In a robot gripper one steel worm swings two finger cranks, one on either side of it. This part sits on a crank's shaft and meshes with the worm.
- Worm: one right-hand start, axial pitch 4.73 mm, pitch diameter 18, tip diameter 21, flanks 20°. Its axis is 31.6 mm from the shaft's and square to it. Ratio 30:1.
- Shaft: 10 mm, with a 4 mm cross pin, 16 long, at mid-thickness. At mid-travel the pin stands square to the line between the axes.
- Swing 44°, slow; 15 N m at peak.
- Closed chamber filled with grease: 12 mm wide, 23 above and below the shaft's axis, 11.4 behind it.
- The same piece should serve both sides of the worm.
- 20 a year.

A 44° swing needs no full wheel, and the chamber has no room for one. I use a sector of seven teeth, 84°, so that 40° are left over for the mesh at the ends of travel.

The peak torque makes 15/0.0226 = 664 N at the teeth. Straight teeth would touch the worm at a point, so the rim is throated and the teeth wrap round it, which gives contact along lines. Phosphor bronze runs well on a steel worm in grease. A hob for twenty pieces a year is not worth buying. The blank is laser cut, then one milling program cuts throat and flanks, gap by gap.

It is 10 mm thick, with 1 mm free on each side. The hub of 17 mm leaves 3.5 mm round the shaft. The teeth sit 3° off square to the pin, a quarter of a pitch, so the wheel turned over meshes on the worm's other side.

CAD program (CadQuery, mm):

```python
"""Worm wheel. A sector of a throated wheel: its teeth wrap round the worm and touch it along lines."""

from math import asin, atan, cos, degrees, hypot, pi, radians, sin, sqrt, tan
import cadquery as cq

PIN_TIGHT = 0.025  # interference of the cross pin in the hub, as in H7/s6
WORM_MODULE = 1.5
WORM_RATIO = 30
WORM_D = 18
FLANK = 20
LEAD_ANGLE = degrees(asin(WORM_MODULE / WORM_D))  # under the angle of friction: it locks itself
WORM_LEAD = pi * WORM_MODULE / cos(radians(LEAD_ANGLE))
SECTOR_R = WORM_RATIO * WORM_LEAD / (2 * pi)
SECTOR_T = 10
SECTOR_HUB = 17
SECTOR_TEETH = 7
SECTOR_PHASE = 90 / WORM_RATIO  # a quarter of a pitch off its pin: turned over, the same wheel meshes on the worm's other side
CRANK_AT = (round(SECTOR_R + WORM_D / 2, 1), 68)
CRANK_SHAFT = 10
DRIVE_PIN = 4

WORM_TIP = WORM_D / 2 + WORM_MODULE
TOOTH_ANGLE = 360 / WORM_RATIO
SECTOR_GAPS = [SECTOR_PHASE + (k - SECTOR_TEETH / 2) * TOOTH_ANGLE for k in range(SECTOR_TEETH + 1)]


def polar(r, angle):
    return r * cos(radians(angle)), r * sin(radians(angle))


SECTOR_RIM, THROAT_R = SECTOR_R + 1.5 * WORM_MODULE, CRANK_AT[0] - SECTOR_R - WORM_MODULE
HOB_R = WORM_TIP + 0.25 * WORM_MODULE  # the gaps' floor follows this circle round the worm


def sector_blank():
    first, last = SECTOR_GAPS[0], SECTOR_GAPS[-1]
    hub = cq.Workplane("XY").circle(SECTOR_HUB / 2).extrude(SECTOR_T)
    return (
        cq.Workplane("XY")
        .lineTo(*polar(SECTOR_RIM, first))
        .threePointArc(polar(SECTOR_RIM, (first + last) / 2), polar(SECTOR_RIM, last))
        .close()
        .extrude(SECTOR_T)
        .union(hub)
    )


def flank_point(side, x, z):
    """Radius and angle at which the wheel touches that point of the worm's flank which lies x from the worm's axis, in the plane z from the wheel's middle."""
    r, lean, lead = hypot(x, z), side * tan(radians(FLANK)), WORM_LEAD / (2 * pi)
    y = side * WORM_LEAD / 4 + (WORM_D / 2 - r) * lean + lead * atan(z / x)
    contact = (x - CRANK_AT[0] + SECTOR_R) / (lean * x / r + lead * z / r ** 2)  # its normal passes through the pitch point
    return hypot(CRANK_AT[0] - x, contact), degrees(atan(contact / (CRANK_AT[0] - x)) + (y - contact) / SECTOR_R)


def gap_flanks(z):
    """Both flanks of the gap that the worm sweeps in that plane, about the x axis, from the floor to beyond the rim."""
    tip, root, floor = sqrt(WORM_TIP ** 2 - z * z), CRANK_AT[0] - SECTOR_R - 1.25 * WORM_MODULE, CRANK_AT[0] - sqrt(HOB_R ** 2 - z * z)
    flanks = [[flank_point(side, tip + (root - tip) * k / 5, z) for k in range(6)] for side in (-1, 1)]
    return [[polar(*p) for p in ((floor, flank[0][1]), *flank)] for flank in flanks]


def tooth_gap(z):
    right, left = gap_flanks(z)
    beyond = [(flank[-1][0] + 2, flank[-1][1]) for flank in (right, left)]
    return (
        cq.Workplane("XY", origin=(0, 0, z))
        .spline(right[1:])
        .lineTo(*beyond[0])
        .lineTo(*beyond[1])
        .lineTo(*left[-1])
        .spline(left[-2:0:-1], includeCurrent=True)
        .lineTo(*left[0])
        .lineTo(*right[0])
        .close()
        .val()
    )


middle = (0, 0, SECTOR_T / 2)
gap = cq.Solid.makeLoft([tooth_gap((SECTOR_T + 1) * k / 6) for k in range(-3, 4)])
throat = cq.Solid.makeTorus(CRANK_AT[0], THROAT_R).moved(cq.Location(middle, (0, 0, 180)))
pin_hole = cq.Workplane("XZ", origin=middle).circle((DRIVE_PIN - PIN_TIGHT) / 2).extrude(SECTOR_HUB, both=True)

wheel = sector_blank().cut(cq.Workplane(obj=throat))
for a in SECTOR_GAPS:
    wheel = wheel.cut(cq.Workplane(obj=gap.moved(cq.Location(middle, (0, 0, a)))))
wheel = wheel.faces(">Z").workplane(origin=(0, 0, 0)).hole(CRANK_SHAFT + 0.02)
wheel = wheel.cut(pin_hole)

result = wheel
```
